- Top part of a drone's camera gimbal. It rests on rubber dampers, and the camera hangs from it.
- Datum: pan axis.
- Pan drive, below: four M3 screws on a 40 mm circle at 45°, 135° and so on, 3 mm dowels at y = 20 and -18, its own lead at x = 20 (5 mm bush). A slip ring sits on top, on two of those screws; its harness passes the centre (13 mm).
- Dampers: twelve, with 8 mm necks, in four groups 90° apart. Each group sits at (65, 0), (48, 11) and (48, -11). They snap in and are made for a 3 mm thickness.
- Carrier plate, 16 mm below, with a 73 mm hole for the drive. If the dampers tear, the camera must not fall.
- Posts stand at x = ±68, y = ±58.
- Hanging load: up to 5 kg, 3 g in a hard landing.
- 60 a year, outdoors.

The camera must not fall, and that sets the layout. The plate lies on top of its dampers and spans 148 mm over a 73 mm hole, so if the rubber tears it drops at most 16 mm onto the carrier and stays there. The dampers work in compression: 5 kg at 3 g is 147 N, about 12 N each.

The outline is a disc of 83 mm over the drive with two crossed bars, 42 mm wide, out to the damper groups. The corners between the bars are left out, which saves weight and clears the posts. At least 5 mm of metal remains around every damper hole.

It is 3 mm 7075-T6, laser-cut, tumbled so that the edges do not cut the rubber, and anodised. One dowel hole is round and locates the drive. The other is a short slot that only sets the angle, so small errors in the cut spacing do no harm.

The model, in CadQuery:

```python
"""Gimbal plate."""

import cadquery as cq

M3_CLEAR = 3.4
DOWEL_CLEAR = 3.1
DAMPERS = [p for x, y in ((65, 0), (48, 11), (48, -11)) for p in ((x, y), (-y, x), (-x, -y), (y, -x))]
DAMPER_NECK = 8
DRIVE_D = 63
DRIVE_PCD = 40
DRIVE_LEAD_R = 20
DRIVE_LEAD_D = 5
DRIVE_DOWELS = [(0, DRIVE_PCD / 2), (0, -DRIVE_PCD / 2 + 2)]  # uneven, so a drive fits one way only
LINK_FLOOR = 3
HARNESS_HOLE = 13


def drive_holes(plate):
    """Where a gimbal drive is screwed on: its four screws, two dowels, the harness and, at its fixed face, its own lead."""
    return (
        plate.faces(">Z")
        .workplane(origin=(0, 0, 0))
        .hole(HARNESS_HOLE)
        .polarArray(DRIVE_PCD / 2, 45, 360, 4)
        .hole(M3_CLEAR)
        .pushPoints(DRIVE_DOWELS[:1])
        .hole(DOWEL_CLEAR)
        # in cut and printed pieces the second dowel only clocks
        .pushPoints(DRIVE_DOWELS[1:])
        .slot2D(DOWEL_CLEAR + 1, DOWEL_CLEAR, 90)
        .cutThruAll()
        .pushPoints([(DRIVE_LEAD_R, 0)])
        .hole(DRIVE_LEAD_D)
    )


plate = (
    cq.Workplane("XY")
    .circle(DRIVE_D / 2 + 10)
    .extrude(LINK_FLOOR)
    .union(cq.Workplane("XY").slot2D(148, 42).extrude(LINK_FLOOR))
    .union(cq.Workplane("XY").slot2D(148, 42, 90).extrude(LINK_FLOOR))
)

result = drive_holes(plate).pushPoints(DAMPERS).hole(DAMPER_NECK)
```
